The sheet cover over a firefighting robot's hull needs a front that carries two M36 headlamps, an M24 camera and an M16 range sensor, and that closes the middle of the slope from there up to the deck. Taking the nose plane, the hull's middle and the tub's top seam as datum, the lamps sit 90 mm either side and 55 up, the camera 26 to the right and the sensor 28 to the left, both 43 up. The deck's surface is 130 up and begins 195 behind the nose, its opening is 132 wide and ends 215 behind, and sloping brow plates meet the front 119 either side at 85 up; the panel gets spray, heat and knocks, and 200 are needed a year.

Front and roof could be two sheets, but the seam between them would run right above the camera and the sensor. I make them one T-shaped blank of 2 mm DC01, cut by laser and bent twice.

The front is 238 mm wide, out to the brow plates, and starts 1 mm above the seam so that the cover does not rest on it. A strip 132 mm wide, the width of the deck's opening, folds back from it and climbs 43 mm over 195 mm, about 12°. A second bend lays its last 20 mm level with the deck for the weld.

The holes are 36.5, 24.5 and 16.5 mm, half a millimetre over the threads, so each unit goes in from the front and is held by a nut behind. Outside each lamp hole, 10.7 mm of sheet remains.

The part in CadQuery (millimetres):

```python
"""Nose panel. The face of the lamp pod and the ramp that rises from it to the deck.

x runs to the robot's left, y to its tail, z up. The brief's datum lies at x = 0, y = -540, z = 320."""

import math

import cadquery as cq

NOSE_Y = -540
SEAM_Z = 320
DECK_Z = 450
SKIN_T = 2
BROW_Y = -345
POD_X = 119
POD_Z = 405
RAMP_X = 66
LAMPS = [(s * 90, 375) for s in (1, -1)]
NOSE_CAMERA, RANGE_SENSOR = (-26, 363), (28, 363)

RAMP_END = BROW_Y + 20

# Bent sheet: the corners of its outer face, and those of its inner face one skin below
slope = math.atan2(DECK_Z - POD_Z - 2, BROW_Y - NOSE_Y)
brow, nose = (BROW_Y, DECK_Z), (NOSE_Y, POD_Z + 2)
brow_in = (BROW_Y + SKIN_T * math.tan(slope / 2), DECK_Z - SKIN_T)
nose_in = (NOSE_Y + SKIN_T, POD_Z + 2 - SKIN_T * math.tan(math.pi / 4 - slope / 2))

panel = (
    cq.Workplane("YZ")
    .polyline([
        (RAMP_END, DECK_Z), brow, nose, (NOSE_Y, SEAM_Z + 1),
        (NOSE_Y + SKIN_T, SEAM_Z + 1), nose_in, brow_in, (RAMP_END, DECK_Z - SKIN_T),
    ])
    .close()
    .extrude(RAMP_X, both=True)
)
for (y, z), r in [(brow, 2 * SKIN_T), (nose, 2 * SKIN_T), (brow_in, SKIN_T), (nose_in, SKIN_T)]:
    panel = panel.edges(cq.selectors.NearestToPointSelector((0, y, z))).fillet(r)

face = (
    cq.Workplane("XY")
    .box(2 * POD_X, SKIN_T, POD_Z - SKIN_T - SEAM_Z - 1, centered=(True, False, False))
    .translate((0, NOSE_Y, SEAM_Z + 1))
)
panel = panel.union(face)

# Holes into the face that looks forward
holes = (
    cq.Workplane("XZ", origin=(0, NOSE_Y, 0))
    .pushPoints(LAMPS).circle(36.5 / 2)
    .pushPoints([NOSE_CAMERA]).circle(24.5 / 2)
    .pushPoints([RANGE_SENSOR]).circle(16.5 / 2)
    .extrude(-SKIN_T)
)

result = panel.cut(holes)
```
